- Back layer of a capacitive sensing panel in a robot's forearm shell. Driven at the electrode's voltage, it hides the metal arm behind it.
- Bonded on foam, inside a half cylinder of radius 48.3. Angles and lengths count from the panel's middle.
- Electrode under the foam: ten strips, 4.5 wide and 198 long, the outer two on each side broken at the boss, every 18° from −81° to 81°.
- Shell features to clear: a screw boss at each long edge, beyond 57° and within 7.1 mm of the middle; foam pads beyond ±105 mm.
- In one half shell only: two posts 8 mm square on the centre line at 24.3 and 48.3 mm; four Ø6 stops at 14.3 and 58.3 mm, 15.7 to either side.
- A lead's screen joins this layer; its core must reach the strip at −45°, −42 mm.
- Yearly need: 100.

To hide the arm, the guard has to be closed and reach past the electrode. It spans 178° and 208 mm, 5 mm beyond the strips' ends and about 4.5 mm beyond the outermost strips.

Metal foil of that size would crease when rolled and add weight. Plated fleece, 0.5 mm thick, conducts and drapes. It is laser-cut flat, about 149 × 208 mm, and rolled into the shell.

Both edges are notched from 53° outward, 17 mm wide, for the screw bosses. Holes clear the posts and stops. All of them are in every piece, so one cut serves both halves. A 4 mm window over the −45° strip lets the lead's core through to the electrode.

The weak place is beside the posts, where the guard reaches only 0.6 mm past the nearest strips.

CAD program (CadQuery, mm):

```python
"""Forearm guard."""

import math
import cadquery as cq

WALL = 2.5
FORE_R, FORE_POCKETS = 52, (90, 211, 332)
FOIL, INSULATOR, FLEECE = 0.2, 1, 0.5
WINDOW = 4
SKIN_STOPS = (44, 31.4)
SKIN_HOLES = (-12, 12)
POST_HOLE, STOP_HOLE = (5.7, 5), (13, 23.5, 4)  # angles, and half the height

# A panel inside a shell of radius r about Z, to both sides of X.
r = FORE_R - WALL
spread = 89
length = 208
window = (-45, -42)  # its angle and height
boss = (53, 8.5)  # from what angle, and how far up and down, both edges are notched for a screw's boss

depth = FOIL + INSULATOR  # from the shell's wall
outer, inner = r - depth, r - depth - FLEECE


def patch(start, end, low, high, over=0):
    """An area is given from and to what angle, from and to what height."""
    return (
        cq.Workplane("XZ")
        .moveTo((inner + outer) / 2, (low + high) / 2)
        .rect(outer - inner + 2 * over, high - low)
        .revolve(end - start, (0, 0, 0), (0, 1, 0))
        .rotate((0, 0, 0), (0, 0, 1), start)
    )


pitch = (FORE_POCKETS[1] - FORE_POCKETS[0]) / 5
board = 1.5 * pitch

angle, z = window
half = math.degrees(WINDOW / 2 / r)
cuts = [(angle - half, angle + half, z - WINDOW / 2, z + WINDOW / 2)]

# holes for posts and stops
post, post_half = POST_HOLE
near, far, stop_half = STOP_HOLE
for x in SKIN_HOLES:
    cuts.append((-post, post, board + x - post_half, board + x + post_half))
for z in (board - SKIN_STOPS[0] / 2, board + SKIN_STOPS[0] / 2):
    for start, end in ((near, far), (-far, -near)):
        cuts.append((start, end, z - stop_half, z + stop_half))

start, end, reach = boss[0], spread + 1, boss[1]
cuts += [(start, end, -reach, reach), (-end, -start, -reach, reach)]

result = patch(-spread, spread, -length / 2, length / 2)
for area in cuts:
    result = result.cut(patch(*area, over=1))
```
